- Closes the upper end of a drone's V-tail panel, on either side.
- Positions are measured from the hinge line of the moving surface, and upward from the panel's end.
- The panel's end section runs from 123 mm ahead of the hinge line to the moving surface's trailing edge 70 behind. It is symmetrical, 20.5 mm thick at most, 71 ahead, and 14 mm thick both 8 ahead and at the hinge line, from where the moving surface tapers straight to 2 mm at its trailing edge.
- Fixed skins, 1.1 mm thick, end 8 ahead. Between them a spar's front face stands 18 ahead. Inside, the panel is free for at least 15 mm down.
- The moving surface swings 25° each way and stops 1 mm short of the panel's end.
- Nothing may rise more than 110 mm above the panel's end.
- Air pressure reaches 0.55 kPa, in full sun.
- Make ten a year.

The tip curves in every direction and should be light, so it has to be hollow. At ten a year, resin printing makes it in one piece, smooth enough to paint. Forming would need two halves and a seam.

The base copies the panel's full section, moving surface included, so the swinging part has a fixed end to run against. The copy is not exact: it tapers from 8 mm ahead of the hinge line already, so beside the moving surface it lies up to 0.6 mm lower on each side. From there it sweeps back and thins, to about 92 mm above the panel's end. The side walls are 1.1 mm, and a 2 mm floor closes the base. Above the hollow the tip is solid, up to about 15 mm deep.

A spigot 12 mm deep fits between the skins, ahead of the spar, with 0.15 mm on each side for epoxy. It is slotted along the middle to save resin. Two 5 mm holes run through the floor in that slot, so liquid resin drains from the hollow after printing.

The model, in CadQuery:

```python
"""Tail tip. X runs aft from the hinge line and Z up along it from the panel's root, so the panel's end lies at Z = 715."""

import math
import cadquery as cq

BOND = 0.15  # glue line between the spigot and each skin
FIT = 0.1  # between the spigot and the spar's front face
PRINT_WALL = 1.1
BULKHEAD = 2
REAR_SPAR = 10
TAIL_SURFACE = (7, 70)
TAIL_ROOT, TAIL_SWEEP = (2768, 70), 11
TAIL = [(0, -227, 12.7), (715, -123, 7.7)]  # along the hinge, leading edge, camber
TAIL_SPAN, TAIL_BOX, TAIL_WALL = TAIL[1][0], -8, 1.1
TAIL_TIP = [((2797, 812), (2980, 780), 0.95), ((2810, 832), (2986, 808), 0.8), ((2835, 844), (2991, 832), 0.55), ((2880, 848), (2995, 848), 0.2)]


def sin(a):
    return math.sin(math.radians(a))


def cos(a):
    return math.cos(math.radians(a))


def polar(r, a, about=(0, 0)):
    return about[0] + r * cos(a), about[1] + r * sin(a)


def steps(a, b, count, power=1):
    return [a + (b - a) * (k / (count - 1)) ** power for k in range(count)]


def lever(a, ra, b, rb):
    """The outline round two circles."""
    way = math.degrees(math.atan2(b[1] - a[1], b[0] - a[0]))
    open_ = math.degrees(math.acos((ra - rb) / math.dist(a, b)))
    big, small = [polar(ra, way + t, a) for t in (open_, 180, -open_)], [polar(rb, way + t, b) for t in (-open_, 0, open_)]
    return cq.Workplane("XY").moveTo(*big[0]).threePointArc(*big[1:]).lineTo(*small[0]).threePointArc(*small[1:]).close()


def curve(points, along=None):
    return cq.Edge.makeSpline([cq.Vector(p) for p in points], parameters=along or list(range(len(points))))


def ring(*runs):
    """A closed wire: a curve through each run of points, and straight lines between them."""
    edges = []
    for run, after in zip(runs, runs[1:] + runs[:1]):
        edges.append(curve(run))
        p, q = cq.Vector(run[-1]), cq.Vector(after[0])
        if (p - q).Length > 1e-6:
            edges.append(cq.Edge.makeLine(p, q))
    return cq.Wire.assembleEdges(edges)


def row_at(rows, u):
    """The sizes at u, on smooth curves through the rows that never overshoot them."""
    def rate(i, c):
        return (rows[i + 1][c] - rows[i][c]) / (rows[i + 1][0] - rows[i][0])

    def slope(i, c):
        p, q = rate(max(i - 1, 0), c), rate(min(i, len(rows) - 2), c)
        return 2 * p * q / (p + q) if p * q > 0 else 0

    k = min(max(sum(r[0] <= u for r in rows) - 1, 0), len(rows) - 2)
    h = rows[k + 1][0] - rows[k][0]
    t = (u - rows[k][0]) / h
    return [(1 + 2 * t) * (1 - t) ** 2 * rows[k][c] + t * (1 - t) ** 2 * h * slope(k, c) + t * t * (3 - 2 * t) * rows[k + 1][c] + t * t * (t - 1) * h * slope(k + 1, c)
            for c in range(1, len(rows[0]))]


CHORDWISE = [(1 - cos(a)) * 0.7 + 0.3 * (a / 90) ** 2 for a in steps(0, 90, 19)]


def foil_curve(x0, x1, camber, end, depth=0):
    """One side of an aerofoil's fixed part: from the leading edge at x0 to the height end at x1, depth under the skin."""
    def at(u):
        return cq.Vector(x0 + (x1 - x0) * u, 2.82 * camber * math.sqrt(u) * (1 - u) * (1 - u / 4) + end * u)

    points = [(x0 + depth, 0)]
    for u in CHORDWISE[1:]:
        way = (at(u + 1e-5) - at(u - 1e-5)).normalized()
        p = at(u) + (cq.Vector(way.y, -way.x) * depth if u < 0.999 else cq.Vector(0, -depth / way.x))
        points.append((p.x, p.y))
    return points


def closed_foil(top, bottom, edge):
    """A whole aerofoil as (share of the chord, height, side), from the trailing edge at (x, height) = edge round the nose and back."""
    chord = edge[0] - top[0][0]

    def to_edge(p):
        return [(p[0] + (edge[0] - p[0]) * f, p[1] + (edge[1] - p[1]) * f) for f in (0.25, 0.5, 0.75, 1)]

    return [((x - top[0][0]) / chord, z, side) for run, side in (((top + to_edge(top[-1]))[::-1], 1), ((bottom + to_edge(bottom[-1]))[1:], -1)) for x, z in run]


def foil_wire(foil, le, te, up, depth, hollow=0):
    """A section between two edge points, depth times as deep as the foil. With hollow, the room inside a wall of that thickness."""
    le, te, up = cq.Vector(le), cq.Vector(te), cq.Vector(up)
    section = [(v, z * depth + side * 0.8 * v ** 4) for v, z, side in foil]
    if hollow:
        return ring(*[[le + (te - le) * v + up * z for v, z in run] for run in foil_room(section, (te - le).Length, hollow)])
    points = [le + (te - le) * v + up * z for v, z in section]
    along = [0]
    for p, q in zip(foil, foil[1:]):
        along.append(along[-1] + math.hypot(250 * (p[0] - q[0]), p[1] - q[1]) ** 0.75)
    return cq.Wire.assembleEdges([curve(points, along), cq.Edge.makeLine(points[-1], points[0])])


def foil_room(section, chord, wall):
    """The upper and lower side of a section's inside; nose and trailing edge stay solid."""
    nose = min(range(len(section)), key=lambda k: section[k][0])

    def inside(rows, v, side):
        z, rise = row_at(rows, v)[0], row_at(rows, v + 0.005)[0] - row_at(rows, v - 0.005)[0]
        return z - side * wall * math.hypot(1, rise / (0.01 * chord))

    room = []
    for v in steps(4 * wall / chord, 0.88, 14, 1.6):
        top, bottom = inside(section[nose::-1], v, 1), inside(section[nose:], v, -1)
        room.append((v, (top + bottom) / 2, max((top - bottom) / 2, 0.2)))
    return [(v, z + half) for v, z, half in room[::-1]], [(v, z - half) for v, z, half in room]


def tail_curve(z, depth=0):
    le, camber = row_at(TAIL, z)
    return foil_curve(le, TAIL_BOX, camber, TAIL_SURFACE[0], depth)


TAIL_END_FOIL = closed_foil(tail_curve(TAIL_SPAN), [(x, -y) for x, y in tail_curve(TAIL_SPAN)], (TAIL_SURFACE[1], 0))


def tail_sections(foil, z, rows, hollow=0):
    """Sections in a panel's axes: the square one at z, then those of the rows."""
    def local(x, span):
        aft, out = x - TAIL_ROOT[0], span - TAIL_ROOT[1]
        return aft * cos(TAIL_SWEEP) - out * sin(TAIL_SWEEP), 0, aft * sin(TAIL_SWEEP) + out * cos(TAIL_SWEEP)

    edges = [((row_at(TAIL, z)[0], 0, z), (TAIL_SURFACE[1], 0, z), 1)] + [(local(*le), local(*te), depth) for le, te, depth in rows]
    return [foil_wire(foil, le, te, (0, 1, 0), depth, hollow) for le, te, depth in edges]


def make_spigot():
    half = tail_curve(TAIL_SPAN, TAIL_WALL + BOND)[3:]
    behind = cq.Workplane("XY", origin=(TAIL_BOX - REAR_SPAR - FIT, 0, 0)).box(50, 100, 50, centered=(False, True, True))
    return (
        cq.Workplane("XY")
        .add(ring(half, [(x, -y) for x, y in half[::-1]]))
        .toPending()
        .extrude(-12)
        .cut(behind)
        .cut(lever((-105, 0), 4, (-30, 0), 3.5).extrude(-12))
        .translate((0, 0, TAIL_SPAN))
    )


def make_tail_tip():
    skin = cq.Solid.makeLoft(tail_sections(TAIL_END_FOIL, TAIL_SPAN, TAIL_TIP))
    room = cq.Solid.makeLoft(tail_sections(TAIL_END_FOIL, TAIL_SPAN + BULKHEAD, TAIL_TIP[:-1], PRINT_WALL))
    holes = cq.Workplane("XY", origin=(0, 0, TAIL_SPAN - 1)).pushPoints([(-90, 0), (-45, 0)]).circle(5 / 2).extrude(5)
    return cq.Workplane(obj=skin).cut(cq.Workplane(obj=room)).union(make_spigot()).cut(holes)


result = make_tail_tip()
```
